This screw raises the anvil of a hardness tester and never turns. Heights are above the bench, with the screw's top face at 353 mm; from there it travels 40 mm up and 41 mm down, where the dust sleeve stops it; with the sleeve off it goes 131 mm down, through a 60 mm bench hole.

- Nut: trapezoidal 38 × 4, right-handed, 34 mm bore, from 185 to 215 mm.
- Guide bore: 38 mm, from 120 to 175 mm.
- Fixed key: 8 mm wide with round ends, from 120 to 130 mm, reaching to 14.4 mm from the axis. It must stop the screw at the top.
- Dust sleeve: its cap, bored 32 mm, sits from 331 to 339 mm. An M3 screw at 335 mm, 45° round from the key, passes up to 1.6 kN lengthwise into our part.
- Anvils: stems 20 mm across and 25 mm long, carried on their shoulders and changed often.

Loads are 1.67 kN downward and 5.6 N m. Expect oil mist and grit. Yearly need: 1,000.

Travel sets the length of 283 mm. Fully raised, the screw still ends 10 mm below the guide bore and so fills all of it. Fully lowered, about 10 mm of full thread remains in the nut.

The keyway's floor is 14 mm from the axis. Its lower end is half round, 10 mm above the screw's end, and meets the key after 40 mm of lift. Its upper end stays 11 mm clear of the key at the bottom.

A plain neck, 32 mm across and 24 mm long, passes through the sleeve's cap. The anvil socket is 27 mm deep, so the stem ends 2 mm short and the shoulder seats. Round the socket the stress is only 1670 / 488 mm² = 3.4 MPa. The sleeve screw's pocket is 2 mm deep, which leaves 4 mm of wall to the socket.

C45 is turned, and takes induction hardening. Only the neck above the pocket is hardened, where anvils are changed; socket and top face are then ground.

CAD program (FreeCAD, mm):

```python
"""Elevating screw. The origin is the middle of its top face, 353 above the bench; z points up, and the key is on +y."""

from math import cos, radians, sin, tan
import FreeCAD as App
import Part
from FreeCAD import Vector

RUN = 0.04
FLOAT = 0.2
BREAK = 0.5
ANVIL_Z = 373
ANVIL_H = 20
STEM_D = 20
SOCKET_L = 27
SCREW_D, LEAD, FLANK, CREST_GAP, THREAD_PLAY = 38, 4, 15, 0.25, 0.2  # Tr 38 x 4, ISO 2904 form
SCREW_L, NECK_D, NECK_L = 283, 32, 24
SCREW_Z = ANVIL_Z - ANVIL_H
KEY_W = 8
KEYWAY_R = 14
KEYWAY_TOP = 85
SEAT_Z = 120
OUTER_Z = 255
OUTER_L = 84
OUTER_CAP = 8
SIDE_SCREW_ANGLE = 45  # of the sleeve screw, from +x
NECK_POCKET_D, NECK_POCKET_R = 3.1, 14  # the sleeve screw's tip stands in a pocket of the neck, and takes the down stop's force in shear
SLEEVE_SCREW_Z = OUTER_Z + OUTER_L - OUTER_CAP / 2
SCREW_THREAD = (SCREW_D - LEAD) / 2 - CREST_GAP, LEAD / 2 + THREAD_PLAY, 0  # root radius, width and phase of the groove
TIP_Z = 412
ANVIL_LIFT = 1


def polar(r, angle, z=0):
    return Vector(r * cos(radians(angle)), r * sin(radians(angle)), z)


RAISE = TIP_Z - ANVIL_Z + ANVIL_LIFT


def outline(corners):
    """A closed wire through (radius, z)."""
    points = [Vector(r, 0, z) for r, z in corners]
    return Part.makePolygon(points + points[:1])


def cut_trapezoid(body, mouth_r, root_r, width, phase, z_from, z_to):
    """Cuts the elevating thread, right-handed: width is the groove's at the pitch line, phase its height on +x."""
    pitch_r, slope = (SCREW_D - LEAD / 2) / 2, tan(radians(FLANK))
    mouth, root = width / 2 + abs(mouth_r - pitch_r) * slope, width / 2 - abs(root_r - pitch_r) * slope
    section = outline([(root_r, -root), (mouth_r, -mouth), (mouth_r, mouth), (root_r, root)])
    helix = Part.Wire(Part.makeHelix(LEAD, LEAD, pitch_r))
    groove = helix.makePipeShell([section], True, True)
    turns = range(int((z_from - phase - mouth) // LEAD), int((z_to - phase + mouth) // LEAD) + 1)
    return body.cut([groove.translated(Vector(0, 0, phase + k * LEAD)) for k in turns])


def screw_blank():
    """A turned body with its outer corners chamfered, and a blind reamed socket; the drill goes a little further."""
    edge = 1
    screw_r, neck_r = (SCREW_D - RUN) / 2, (NECK_D - RUN) / 2
    socket_r, drill_r = STEM_D / 2, (STEM_D - FLOAT) / 2
    section = outline([
        (0, -SCREW_L),
        (screw_r - edge, -SCREW_L),
        (screw_r, -SCREW_L + edge),
        (screw_r, -NECK_L - edge),
        (screw_r - edge, -NECK_L),
        (neck_r, -NECK_L),
        (neck_r, -edge),
        (neck_r - edge, 0),
        (socket_r + BREAK, 0),
        (socket_r, -BREAK),
        (socket_r, -SOCKET_L),
        (drill_r, -SOCKET_L),
        (drill_r, -SOCKET_L - 1),
        (0, -SOCKET_L - 1),
    ])
    return Part.Face(section).revolve(Vector(0, 0, 0), Vector(0, 0, 1), 360)


def keyway():
    """Its lower end stops the screw"""
    r, y = KEY_W / 2, KEYWAY_R
    low, high = SEAT_Z - RAISE - SCREW_Z + KEY_W / 2, -KEYWAY_TOP
    slot = Part.Wire([
        Part.LineSegment(Vector(-r, y, low), Vector(-r, y, high)).toShape(),
        Part.Arc(Vector(-r, y, high), Vector(0, y, high + r), Vector(r, y, high)).toShape(),
        Part.LineSegment(Vector(r, y, high), Vector(r, y, low)).toShape(),
        Part.Arc(Vector(r, y, low), Vector(0, y, low - r), Vector(-r, y, low)).toShape(),
    ])
    return Part.Face(slot).extrude(Vector(0, KEY_W, 0))


screw = screw_blank()
screw = cut_trapezoid(screw, SCREW_D / 2 + CREST_GAP, *SCREW_THREAD, -SCREW_L, -NECK_L)
screw = screw.cut(keyway())
neck_pocket = Part.makeCylinder(
    NECK_POCKET_D / 2,
    NECK_D,
    polar(NECK_POCKET_R, SIDE_SCREW_ANGLE, SLEEVE_SCREW_Z - SCREW_Z),
    polar(1, SIDE_SCREW_ANGLE),
)
screw = screw.cut(neck_pocket)

result = screw
Part.show(result)
```
